It holds one end of a heavy film roll by its paper core, and drives and brakes the roll. Datum: rear face of the spindle's flange, z toward the roll.

- Cores: 76.2 or 152.4 bore, pushed on endwise with up to 8 kN until they seat. Both sizes must fit without changing parts.
- Roll: up to 1450 kg, half of it on this end.
- Torque: 134 N m running, 300 N m when the brake falls in.
- Speed: up to 600 rpm.
- Spindle flange: 143.95 across, 15 thick, with four M10 threads on a circle of 122, at 45° to the axes.
- With the arms open, the roll's end is 175 from the datum. The part must clear it by 20.
- The core may arrive a few millimetres off centre.
- 30 a year.

Two steps serve both cores: a 152 land with its shoulder at z 22, and a 75.8 land with its shoulder at z 88. The nose ends at 150, which clears the waiting roll by 25. Lead-ins of 10° centre the core, and the small one accepts it almost 7 off.

Friction alone can't be trusted with 300 N m, so each land has six ribs 2.5 high that cut 2.3 into the paper. On the small core they press with about 21 N/mm² under full braking; that grip is to be tested.

A 144 recess, 15 deep, centres the chuck on the flange. Four M10 heads sit sunk in deep counterbores, out of the core's way.

42CrMo4 is turned, the hollows between the ribs are milled, and nitriding keeps the ribs sharp.

CAD program (build123d, mm):

```python
"""Chuck. The driven one: its ribs cut into the paper core."""

import math
from build123d import *

CLEAR = {4: 4.5, 5: 5.5, 6: 6.6, 8: 9, 10: 11, 12: 13.5, 16: 17.5, 20: 22}  # ISO 273
HEAD = {4: 7, 5: 8.5, 6: 10, 8: 13, 10: 16, 12: 18, 16: 24}  # ISO 4762
CHUCK_L = 150
CHUCK_FLANGE_T = 22
CHUCK_SCREWS = 122
SPINDLE_FLANGE = (144, 15)
CHUCK_LANDS, CHUCK_LEAD = ((152, CHUCK_FLANGE_T, 44, 60), (75.8, 88, 122, CHUCK_L - 2)), 10  # 0.4 under cores of 152.4 and 76.2: diameter, shoulder, end, end of the lead-in; its angle
CHUCK_RIBS, CHUCK_RIB_H, CHUCK_RIB_ROOT = 6, 2.5, 6  # on each land of the driven chuck


def polar(r, angle, about=(0, 0)):
    return about[0] + r * math.cos(math.radians(angle)), about[1] + r * math.sin(math.radians(angle))


def circle_of(d, count, start=0, about=(0, 0)):
    return [polar(d / 2, start + 360 * k / count, about) for k in range(count)]


def middle(span):
    return (span[0] + span[1]) / 2


def length(span):
    return span[1] - span[0]


def outline(points):
    """A closed sketch through (x, y) or (x, y, corner radius)."""
    marks = []
    for before, here, after in zip(points[-1:] + points[:-1], points, points[1:] + points[:1]):
        at = Vector(*here[:2])
        if len(here) == 2:
            marks.append([at])
            continue
        a, b = (Vector(*before[:2]) - at).normalized(), (Vector(*after[:2]) - at).normalized()
        half = math.acos(a.dot(b)) / 2
        leg = here[2] / math.tan(half)
        marks.append([at + a * leg, at + (a + b).normalized() * (here[2] / math.sin(half) - here[2]), at + b * leg])
    with BuildSketch() as sketch:
        with BuildLine():
            for mark, following in zip(marks, marks[1:] + marks[:1]):
                if len(mark) == 3:
                    ThreePointArc(*mark)
                if (mark[-1] - following[0]).length > 1e-6:
                    Line(mark[-1], following[0])
        make_face()
    return sketch.sketch


def half_section(points):
    """(r, z) points, to revolve about z."""
    return Plane.XZ * outline(points)


def boss(d, z, points=((0, 0),), mode=Mode.ADD):
    with Locations(*[(x, y, middle(z)) for x, y in points]):
        Cylinder(d / 2, abs(length(z)), mode=mode)


def drill(d, z, points=((0, 0),)):
    boss(d, z, points, Mode.SUBTRACT)


def chuck_body(rib):
    """For each core a shoulder that it seats on, a parallel land, so that the roll's weight doesn't push the chuck out, and a slender lead-in."""
    slope = math.tan(math.radians(CHUCK_LEAD))
    large, small = ([(d / 2 + rib, shoulder), (d / 2 + rib, end - rib / slope), (d / 2 - (tip - end) * slope, tip)] for d, shoulder, end, tip in CHUCK_LANDS)
    with BuildPart() as chuck:
        revolve(half_section([(0, 0), (88, 0), (90, 2), (90, CHUCK_FLANGE_T - 1), (89, CHUCK_FLANGE_T), *large, (50, 82), (50, small[0][1]), *small,
                              (small[-1][0] - 2, CHUCK_L), (0, CHUCK_L)]), Axis.Z)
        drill(SPINDLE_FLANGE[0], (0, SPINDLE_FLANGE[1]))
        drill(CLEAR[10], (0, 40), circle_of(CHUCK_SCREWS, 4, 45))
        drill(HEAD[10] + 2, (40, 90), circle_of(CHUCK_SCREWS, 4, 45))
    return chuck.part


def rib_gaps(d):
    """The middle lines of the hollows between a land's ribs: radius, first angle, sweep."""
    r, pitch = d / 2 + CHUCK_RIB_ROOT, 360 / CHUCK_RIBS
    half = math.degrees(CHUCK_RIB_ROOT / (d / 2))
    return [(r, k * pitch + half, pitch - 2 * half) for k in range(CHUCK_RIBS)]


blank = chuck_body(CHUCK_RIB_H)
with BuildPart() as chuck:
    add(blank)
    for d, shoulder, _, tip in CHUCK_LANDS:
        with BuildSketch(Plane.XY.offset(shoulder)):
            for gap in rib_gaps(d):
                SlotArc(CenterArc((0, 0), *gap), 2 * CHUCK_RIB_ROOT)
        extrude(amount=tip - shoulder, mode=Mode.SUBTRACT)

result = chuck.part
```
